Background: the body of a vacuum switch is two alumina tubes end to end, with a tubular metal shield hanging inside at mid-length. This part carries the shield and closes the joint between the tubes.

Requirements:
- Tubes: 110 mm outside, 98 mm inside, metallised end faces 1.7 mm apart, with 0.1 mm of filler on each.
- Shield: 88.0 mm outside, about 0.4 kg, coaxial with the tubes. It must stay square through every closing shock.
- Brazed to the shield at 870 °C and to the tubes at 800 °C, then vacuum-tight for 20 years. Cooling must not crack the ceramic.
- Nothing may stand out beyond the tubes.
- Inside, stay within 15 mm of the joint, lengthwise.
- 20,000 a year.

Metal trapped between two ceramic faces shrinks more than they do, so it has to give. Oxygen-free copper is soft after brazing and yields instead of cracking the alumina; it also releases little gas into the vacuum. The flat is 1.5 mm thick, which with two layers of filler fills the 1.7 mm gap, and its rim ends flush at 110 mm.

A bare edge would hold the shield on 1.5 mm only and let it tilt. I turn the bore up into a collar, 10 mm high and 88.1 mm inside, which leaves 0.1 mm on the diameter for filler.

That L section comes from a blanked washer whose hole is flanged up. The hole stretches by about 21%, which soft copper takes without splitting. The 3 mm inner bend is gentle for this thickness.

The part in CadQuery (millimetres):

```python
"""Centre flange. The flat lies between the insulators, the collar carries the centre shield."""

import cadquery as cq

BODY_D = 110
FLANGE_T = 1.5
FLANGE_H = 10
FLANGE_BEND = 3
BRAZE_GAP = 0.1  # on the diameter of every brazed seat
SHIELD_D = 88
rim = BODY_D
bore = SHIELD_D + BRAZE_GAP
height = FLANGE_H
thickness = FLANGE_T
bend = FLANGE_BEND

outer_bend = bend + thickness
ring = (
    cq.Workplane("XZ")
    .moveTo(rim / 2, 0)
    .lineTo(bore / 2 + outer_bend, 0)
    .tangentArcPoint((bore / 2, outer_bend), relative=False)
    .lineTo(bore / 2, height)
    .lineTo(bore / 2 + thickness, height)
    .lineTo(bore / 2 + thickness, outer_bend)
    .tangentArcPoint((bore / 2 + outer_bend, thickness), relative=False)
    .lineTo(rim / 2, thickness)
    .close()
    .revolve(360, (0, 0, 0), (0, 1, 0))
)

result = ring
```
